This plate closes one side of a sewer crawler's hull and carries its axles. Datum: x from the middle axle toward the tail, z from the floor, y outward from the hull's face.

- 10 mm axles at x −140, 0 and 140, z 43, each with a bush and a 22 x 8 seal. Tyres of 86 x 17 start at y 7.5; hub washers run at y 14.
- Press on the hull's O-ring, whose lower run lies at z 12.2 from x −148 to 131. The hull's face ends there at z 4.5.
- Bush for a 6 mm shaft at x −26.3, z 32; 3 mm dowels at x −45.5, z 19.5 and 44.5.
- 8 mm towing rod at x 255.5, z 33.5, pulling 1 kN rearward.
- Housings on the top edge, z 74: M3 at y 3.5, four each about x 30 and 171, 37.5 apart.
- Hook: M4 at x −83 and −58, z 43 and 58. Strip on the inner face: M3 at x −120.5, −83 and −45.5, z 69.
- 4 mm dowels in the hull at x −92, z 55 and x 195, z 17.
- Threads in the hull, outside the O-ring's other runs: M4 at x 76 and 185, z 69; x 216, z 17; x 233, z 32 and 63. M3 at x −32, 20 and 140, z 69; x −126, −106 and −70.5, z 55; x −148, z 59.5; x 148, z 17.
- Sewage and grit. 60 a year.

Sewage and many threads in the plate itself call for stainless, so I mill it from 304, 14 mm thick. That thickness is the 8 mm seal plus a 6 mm bush, and it brings the face out to the hub washers.

Behind the tyres I sink wells to y 7, which leaves 0.5 mm to the rubber. A boss 28 mm across stays round each axle, with 3 mm of wall outside the seal.

The O-ring's lower run is the awkward place, because its screws must stand outside it. A flange 7 mm thick therefore reaches down to z 4.5, with eight sunk M3 screws at most 40 mm apart. Being as thin as the wells, it passes behind the tyres.

At the tail the full thickness carries the rod. The 3.4 mm of steel behind its hole shears with 1,000/(2 × 14 × 3.4) = 10.5 MPa. Both long edges are bevelled.

The part in build123d (millimetres):

```python
"""Far side plate. y counts from the crawler's middle, so the hull's face is at y = 34."""

from math import radians, sqrt, tan
from build123d import *

RUN = 0.05                      # a dowel is this much under the hole it slides into
PITCH = {2: 0.4, 2.5: 0.45, 3: 0.5, 4: 0.7, 5: 0.8, 6: 1, 8: 1.25, 10: 1.5, 12: 1.5}
CLEAR = {2: 2.4, 2.5: 2.9, 3: 3.4, 4: 4.5, 5: 5.5}
COUNTERBORE = {2.5: 5, 3: 6, 4: 7.5, 5: 9.5}
SUNK_HEAD = 2.24                # ISO 10642 head, in diameters
MODULE = 1
AXLE_Z = 43
AXLE_PITCH = 140
AXLES = [-AXLE_PITCH, 0, AXLE_PITCH]
PLATE_IN, PLATE_OUT, PLATE_LOW, PLATE_TOP = 34, 48, 12, 74
PLATE_OUTLINE = [(-183, 26), (-169, PLATE_LOW), (245, PLATE_LOW), (263, 30), (263, 47), (240, PLATE_TOP), (-169, PLATE_TOP), (-183, 60)]
BEVEL_H, BEVEL_ANGLE = 11, 30
WELL_R, WELL_Y, BOSS_R = 45.5, 41, 14
BUSH_D, SEAL_D, SEAL_Y = 13, 22, 40
SCREW_SEAT = 42.6
LOW_ROW, TOP_ROW, RIM_ROW = 17, 69, 55
TAIL_SCREWS = [(216, LOW_ROW), (76, TOP_ROW), (185, TOP_ROW), (233, 32), (233, 63)]
PLATE_SCREWS = {-1: [(-64, LOW_ROW), (76, LOW_ROW)] + TAIL_SCREWS, 1: TAIL_SCREWS}
KEEL_END = 136
KEEL_Z = 4.5
KEEL_REBATE = 15.5
KEEL_SCREWS, UNDER_HOOK = [(x, 8.6) for x in (-147, -110, -72, -34, 4, 44, 84, 122)], (-70.5, RIM_ROW)
WELL_SCREWS = {s: own + [(20, TOP_ROW), (140, TOP_ROW), (148, LOW_ROW)] for s, own in (     # sunk level with the wells' floor
    (-1, [(-159.5, 23.5), (-159.5, 62.5), (-122.5, LOW_ROW), (-122.5, 64), (-17.5, LOW_ROW), (-17.5, TOP_ROW), (20, LOW_ROW)]),
    (1, KEEL_SCREWS + [(-148, 59.5), (-126, RIM_ROW), (-106, RIM_ROW), UNDER_HOOK, (-32, TOP_ROW)]))}
PLATE_DOWELS, DOWEL_D, DOWEL_L, DOWEL_SEAT = {-1: [(-100, LOW_ROW), (195, LOW_ROW)], 1: [(-92, RIM_ROW), (195, LOW_ROW)]}, 4, 10, 6
PIN_D, PIN_L = 3, 6                     # small dowels
CHANNEL_RAIL_SCREWS = [(-83 + k * 37.5, 69) for k in (-1, 0, 1)]
HOOK_AT = (-70.5, 50.5)
HOOK_HOLES = [(x, z) for x in (-12.5, 12.5) for z in (-7.5, 7.5)]
TAIL_ROLLER = (255.5, 33.5)
TAIL_ROD_D = 8
HULL_FRONT = -152
DRIVE_TEETH = 35
IDLERS = [k * DRIVE_TEETH * MODULE for k in (-3, -2, -1, 1, 2, 3)]
STUD_SHANK = 6
STUD_SEAT = 5.5
COUNTER_Z = 32
CLUTCH_TEETH = 17
DRIVEN_TEETH = 40
COUNTER_X = -sqrt(((DRIVEN_TEETH + CLUTCH_TEETH) * MODULE / 2) ** 2 - (AXLE_Z - COUNTER_Z) ** 2)
DRIVE_FACE = -49.5
DRIVE_BRACKET_T = 8
DRIVE_DOWELS = [(DRIVE_FACE + DRIVE_BRACKET_T / 2, COUNTER_Z + k * 12.5) for k in (1, -1)]      # the 3 mm dowels
CAP_X = 30
CASE_X = 171
HOUSING_SCREWS = [((k - 1.5) * 37.5, y) for k in range(4) for y in (-37.5, 37.5)]
WAYS = {"+X": (1, 0, 0), "-X": (-1, 0, 0), "+Y": (0, 1, 0), "-Y": (0, -1, 0), "+Z": (0, 0, 1), "-Z": (0, 0, -1)}
OUT = {-1: "-Y", 1: "+Y"}
DOWN = (Align.CENTER, Align.CENTER, Align.MAX)
CUT = Mode.SUBTRACT


def at(x, y, z, way="+Z", spin=0):
    """A place whose z axis points along `way`."""
    return Location(Plane((x, y, z), x_dir=(0, 1, 0) if "X" in way else (1, 0, 0), z_dir=WAYS[way])) * Rot(0, 0, spin)


def spots(way, level, points):
    """Places on the face that looks along `way`; each point gives the other two coordinates."""
    k = "XYZ".index(way[1])
    return [at(*p[:k], level, *p[k:], way) for p in points]


def side(y):
    """The sketch plane (x, z) at y; it looks toward -y."""
    return Plane.XZ.offset(-y)


def polygon(points):
    """A polygon's face; a corner with a third number is rounded to that radius."""
    if sum(p[0] * q[1] - q[0] * p[1] for p, q in zip(points, points[1:] + points[:1])) < 0:
        points = points[::-1]
    face = Face(Wire.make_polygon([p[:2] for p in points]))
    for p in points:
        if len(p) > 2:
            face = face.fillet_2d(p[2], [face.vertices().sort_by_distance((*p[:2], 0))[0]])
    return face


def outline(points, mode=Mode.ADD):
    add(polygon(points), mode=mode)


def window(u0, u1, v0, v1, r=0, mode=Mode.ADD):
    """Sketches a rectangle between its edges."""
    with Locations(((u0 + u1) / 2, (v0 + v1) / 2)):
        size = abs(u1 - u0), abs(v1 - v0)
        RectangleRounded(*size, r, mode=mode) if r else Rectangle(*size, mode=mode)


def discs(points, d, mode=Mode.ADD):
    with Locations(*points):
        Circle(d / 2, mode=mode)


def drill(places, d, depth, lead=0):
    """Holes down from each place, with a lead-in chamfer if one is given."""
    with Locations(*places):
        Cylinder(d / 2, depth, align=DOWN, mode=CUT)
        if lead:
            Cone(d / 2, d / 2 + lead, lead, align=DOWN, mode=CUT)


def tap(places, d, depth):
    """Blind threads, with the tap drill's run-out below."""
    drill(places, d, depth)
    drill(places, round(d - PITCH[d], 2), depth + 2 * PITCH[d])


def countersink(places, d, depth):
    drill(places, CLEAR[d], depth, (SUNK_HEAD * d - CLEAR[d]) / 2)


def counterbore(places, d, head, depth):
    drill(places, COUNTERBORE[d], head)
    drill(places, CLEAR[d], depth)


AXLE_SPOTS = [(x, AXLE_Z) for x in AXLES]
IDLER_SPOTS = [(x, AXLE_Z) for x in IDLERS]
HOOK_SCREWS = [(HOOK_AT[0] + x, HOOK_AT[1] + z) for x, z in HOOK_HOLES]
s = 1

inward, bevel = OUT[-s], BEVEL_H * tan(radians(BEVEL_ANGLE))
with BuildPart() as plate:
    with BuildSketch(side(s * PLATE_IN)):
        outline(PLATE_OUTLINE)
    extrude(amount=-s * (PLATE_OUT - PLATE_IN))
    with BuildSketch(Plane.YZ):
        for z, way in ((PLATE_TOP, -1), (PLATE_LOW, 1)):
            outline([(s * PLATE_OUT, z), (s * (PLATE_OUT - bevel), z), (s * PLATE_OUT, z + way * BEVEL_H)])
    extrude(amount=300, both=True, mode=CUT)
    with BuildSketch(side(s * WELL_Y)):
        discs(AXLE_SPOTS, 2 * WELL_R)
        window(-200, AXLES[0], 0, 90)
        discs(AXLE_SPOTS, 2 * BOSS_R, CUT)
    extrude(amount=-s * 10, mode=CUT)
    if s > 0:       # a flange as thick as the plate is in the wells, for the screws along the O-ring's lower run
        with BuildSketch(side(PLATE_IN)):
            ramp = lambda x, way: [(x, KEEL_Z), (x + way * 4, PLATE_LOW, 8.5), (x + way * 12, PLATE_LOW), (x + way * 12, PLATE_LOW + 1)]
            outline(ramp(HULL_FRONT, -1)[::-1] + ramp(KEEL_END, 1))
        extrude(amount=PLATE_IN - WELL_Y)
        with BuildSketch(side(WELL_Y)):
            window(AXLES[0], AXLES[2], KEEL_Z, KEEL_REBATE)
            discs([UNDER_HOOK], 8.5)
        extrude(amount=-10, mode=CUT)
    drill(spots(OUT[s], s * PLATE_OUT, AXLE_SPOTS), SEAL_D, PLATE_OUT - SEAL_Y, 0.3)
    drill(spots(OUT[s], s * PLATE_OUT, AXLE_SPOTS), BUSH_D, 14)
    counterbore(spots(OUT[s], s * PLATE_OUT, PLATE_SCREWS[s]), 4, PLATE_OUT - SCREW_SEAT, 14)
    countersink(spots(OUT[s], s * WELL_Y, WELL_SCREWS[s]), 3, 7)
    tap(spots(OUT[s], s * PLATE_OUT, HOOK_SCREWS), 4, 8.5)
    drill(spots(OUT[s], s * PLATE_OUT, [TAIL_ROLLER]), TAIL_ROD_D + 0.1, 14, 0.3)
    drill(spots(inward, s * PLATE_IN, PLATE_DOWELS[s]), DOWEL_D + RUN, DOWEL_L - DOWEL_SEAT + 0.5)
    tap(spots("+Z", PLATE_TOP, [(mid + x, y) for mid in (CAP_X, CASE_X) for x, y in HOUSING_SCREWS if y * s > 0]), 3, 10)
    if s < 0:
        drill(spots(inward, s * PLATE_IN, IDLER_SPOTS), STUD_SHANK, STUD_SEAT, 0.3)
    else:
        drill(spots(inward, s * PLATE_IN, [(COUNTER_X, COUNTER_Z)]), 9, STUD_SEAT, 0.3)
        drill(spots(inward, PLATE_IN, DRIVE_DOWELS), PIN_D + RUN, PIN_L / 2 + 0.5, 0.3)
        tap(spots(inward, PLATE_IN, CHANNEL_RAIL_SCREWS), 3, 4.8)

result = plate.part
```
